A small access window in the side of a robot's cast base is closed by a flat, 3 mm aluminium plate, screwed metal to metal. The joint has to keep out dust and splashed water to IP54.

The window is 40 mm wide and 18 high, with 7 mm corners. Round it the casting has a milled step, 1 mm deep, that reaches 4.5 mm beyond the window on every side. The seal lies in this step, under the plate. Two screws hold the plate, 29 mm to either side of the window's middle and 7 mm above it, and both pass outside the step.

With only two screws the plate must not be pushed up at its long edges. The window is opened a few times in the arm's life. Make 400 a year.

Two screws can't press down a hard seal evenly, so softness comes first. I take closed-cell silicone foam, 1.5 mm thick. When the plate meets the casting, the 1 mm step squeezes the foam by a third, whatever the torque on the screws.

The shape is a plain frame cut from sheet, without a joint. Its opening equals the window, 40 × 18 mm with 7 mm corners. Outside it measures 48.4 × 26.4 mm, so the band is 4.2 mm wide in a step of 4.5. The 0.3 mm left all round lets a fitter drop it in without stretching it, and keeps its edge from being trapped under the plate. No screw passes through it, so it needs no holes.

The part in OpenSCAD (millimetres):

```openscad
// Side plate gasket, lying flat: y points up the base's side and z out toward the plate. The window's middle is at x = 0, y = 28, and the step's floor at z = 0.

$fn = 96;

GASKET = 1.5;
WINDOW = [40, 18];
WINDOW_MIDDLE = 28;
WINDOW_ROUND = 7;
REBATE = 4.5;  // round each opening of the base, for its gasket
eps = 0.01;

module box_window(grow = 0) {
    translate([0, WINDOW_MIDDLE])
        offset(r = WINDOW_ROUND + grow)
            square([WINDOW.x - 2 * WINDOW_ROUND, WINDOW.y - 2 * WINDOW_ROUND], center = true);
}

difference() {
    linear_extrude(GASKET)
        box_window(grow = REBATE - 0.3);
    translate([0, 0, -eps])
        linear_extrude(GASKET + 2 * eps)
            box_window();
}
```
